Between a work light's head and its folding hook sits this link, which turns in a socket at one end and carries the hook's hinge at the other. From the centre of the socket, which takes a 9 mm ball and leaves a 6.3 mm slot for the neck, the hinge axis is 22.7 mm up and square to the neck. The hook lies against one side of the hinge, with a 3.9 mm bore, 4 mm between its inner side and the seat for an M2 x 4 screw and 0.3 mm washer, and a foot that ends 6.5 mm below the axis. A rubber ring 1.5 mm thick, in a recess 6.8 mm across and 1.1 mm deep in the hook's inner side, has to be squeezed to 1.2 mm between the hook and this part. In the socket a 7 mm rubber pad presses on the ball. The hook pulls with 30 N, up to 30 mm off the neck's axis. Outdoors; 50,000 a year.

Zinc die casting gives ball, neck and hinge pin in one small, strong piece, which is then tapped and painted. The neck is 6 mm round. The offset pull bends it with 30 x 30 = 900 Nmm, or 900 / 21.2 = 42 MPa, which zinc carries easily.

At the top, half the neck is cut away to make a flat beside which the hook turns. The ledge at the bottom of this cut is 0.1 mm under the hook's foot: it stops the hook's swing. The half-round lug that remains is the weakest section: the same 900 Nmm gives 900 / 5.15 = 175 MPa there, not far below zinc's yield of about 220 MPa, so it needs a pull test.

The pin is 3.6 mm thick and 4.1 mm long. The washer seats on its end, so the pin's length, not the screw's torque, sets the squeeze on the ring. The M2 thread stops inside the lug. The ball is cored across, clear of the face that meets the pad when the hook is folded.

The part in CadQuery (millimetres):

```python
"""Hook stem."""

import math

import cadquery as cq

HOOK_TAIL = 6.5
LAP_GAP = 0.1
STEM_D, STEM_L, STEM_TIP = 6, 22.7, 3.2
PIN_D = 3.6
PIN_L = 4.1
PIN_TAP = (2, 1.6, 4.9, 5.5)
BALL_D = 9
BALL_CORE = 2.2


def drilled(origin, d, core, thread, depth):
    """Blind tapped hole along +X: the thread at its major diameter, the tap drill and its point."""
    return (
        cq.Workplane("XY", origin=origin)
        .polyline([
            (0, 0),
            (0, d / 2),
            (thread, d / 2),
            (thread, core / 2),
            (depth, core / 2),
            (depth + 0.3 * core, 0),
        ])
        .close()
        .revolve(360, (0, 0, 0), (1, 0, 0))
    )


machined = True

# ball, stem and its rounded, flat-ended tip
neck_y = math.sqrt((BALL_D / 2) ** 2 - (STEM_D / 2) ** 2)
tip_r = math.sqrt((STEM_D / 2) ** 2 - (STEM_TIP - 0.5) ** 2)
stem = (
    cq.Workplane("XY")
    .moveTo(0, -BALL_D / 2)
    .threePointArc((BALL_D / 2, 0), (STEM_D / 2, neck_y))
    .lineTo(STEM_D / 2, STEM_L + 0.5)
    .tangentArcPoint((tip_r, STEM_L + STEM_TIP), relative=False)
    .lineTo(0, STEM_L + STEM_TIP)
    .close()
    .revolve(360, (0, 0, 0), (0, 1, 0))
)

# half-lap for the hook
lap = (
    cq.Workplane("XY")
    .center(-STEM_D / 2, STEM_L - HOOK_TAIL - LAP_GAP + STEM_L / 2)
    .rect(STEM_D, STEM_L)
    .extrude(STEM_D, both=True)
    .edges("|Z")
    .fillet(0.6)
)
stem = stem.cut(lap)

# hinge pin
pin = cq.Solid.makeCone(
    PIN_D / 2 + 0.06, PIN_D / 2, PIN_L, pnt=cq.Vector(0, STEM_L, 0), dir=cq.Vector(-1, 0, 0)
)
stem = stem.union(cq.Workplane(obj=pin))

# the ball is cored across, so that a whole face meets the pad when it is stowed
ball_core = (
    cq.Workplane("XY")
    .polyline([
        (-BALL_D / 2, 0),
        (-BALL_D / 2, BALL_CORE / 2 + 0.2),
        (0, BALL_CORE / 2),
        (BALL_D / 2, BALL_CORE / 2 + 0.2),
        (BALL_D / 2, 0),
    ])
    .close()
    .revolve(360, (0, 0, 0), (1, 0, 0))
)
stem = stem.cut(ball_core)

if machined:
    stem = stem.cut(drilled((-PIN_L, STEM_L, 0), *PIN_TAP))

result = stem
```
